- The stiff foot of a soft finger. It sets the finger's direction on the palm while sealant cures, then carries its load.
- Datum: palm seat z = 0, x = 0 in mid-finger, y = 0 on the gripping face; the finger is 21 × 16 mm.
- Palm: a 3.3 mm hole at (−6.5, 11) and a slot of the same width at (6.5, 11), both 3.5 mm deep.
- Silicone is cast round this part: at least 1 mm at the sides and back, and 0.6 mm on top, up to z 2.6.
- First joint: an air stub 5 mm across passes at y 8.3 inside a 0.6 mm silicone lining. Two pegs, 2 mm across, come down at x ±7, y 2.1, to z 0.8.
- A mesh 19 mm wide is glued to the front edge, down to z 0.6, and pulls with 11 N.
- Needed: 25 a year.

With the silicone's thicknesses taken off, 19 × 15 × 2 mm remains. It is printed in solid PLA in 0.1 mm layers, flat side down with the studs upward, so it needs no supports.

Two studs, 3 mm across and 3 mm long with chamfered tips, fit the palm's hole and slot. The hole places the finger and the slot only stops it turning, so small errors in spacing do no harm.

The stub's hole is 6.2 mm, which leaves room for the lining. The peg sockets are 2.2 mm wide and end at z 0.6, just below the pegs.

A 2.5 mm hole near the gripping face, countersunk from below, locks the silicone to the plate close to where the mesh pulls. The mesh has 19 × 1.4 = 27 square mm of plastic to hold on, so its bond carries 11 / 27 = 0.4 MPa.

The part in CadQuery (millimetres):

```python
"""Base plate."""

import cadquery as cq

LEAD_IN = 0.5
FINGER_W, FINGER_D, BACK_R, SKIN_T = 21, 16, 5, 1
PLATE_T = 2.6
BONE_END = 1.4
FILM_T = 0.6  # silicone on top of the plate, cast on the primed PLA and keyed through it; sealant bonds the first joint to this film
KEY_D = 2.5
FRONT_KEY_Y = 2.6
PEG_X = 7
PEG_Y = 2.1
PEG_D = 2
PEG_PLAY = 0.2
PEGS = [(-PEG_X, PEG_Y), (PEG_X, PEG_Y)]
STUD_D, STUD_L, STUD_X, STUD_Y = 3, 3, 6.5, 11  # two studs set each base plate on the palm
STUDS = [(-STUD_X, STUD_Y), (STUD_X, STUD_Y)]
STUB_Y = 8.3
STUB_D = 5
STUB_HOLE = STUB_D + 2 * FILM_T

plate = (
    cq.Workplane("XY")
    .box(FINGER_W - 2 * SKIN_T, FINGER_D - SKIN_T, PLATE_T - FILM_T, centered=(True, False, False))
    .edges("|Z and >Y")
    .fillet(BACK_R - SKIN_T)
)
plate = plate.faces(">Z").workplane(origin=(0, STUB_Y, 0)).hole(STUB_HOLE)
# keys the seal to the plate
plate = plate.faces("<Z").workplane(origin=(0, FRONT_KEY_Y, 0)).cskHole(KEY_D, KEY_D + 2 * 0.35, 90)
# blind peg sockets, BONE_END deep in the plastic
plate = plate.faces(">Z").workplane(origin=(0, 0, 0)).pushPoints(PEGS).hole(PEG_D + PEG_PLAY, BONE_END)

studs = cq.Workplane("XY").pushPoints(STUDS).circle(STUD_D / 2).extrude(-STUD_L)
plate = plate.union(studs)
plate = plate.faces("<Z").edges().chamfer(LEAD_IN)

result = plate
```
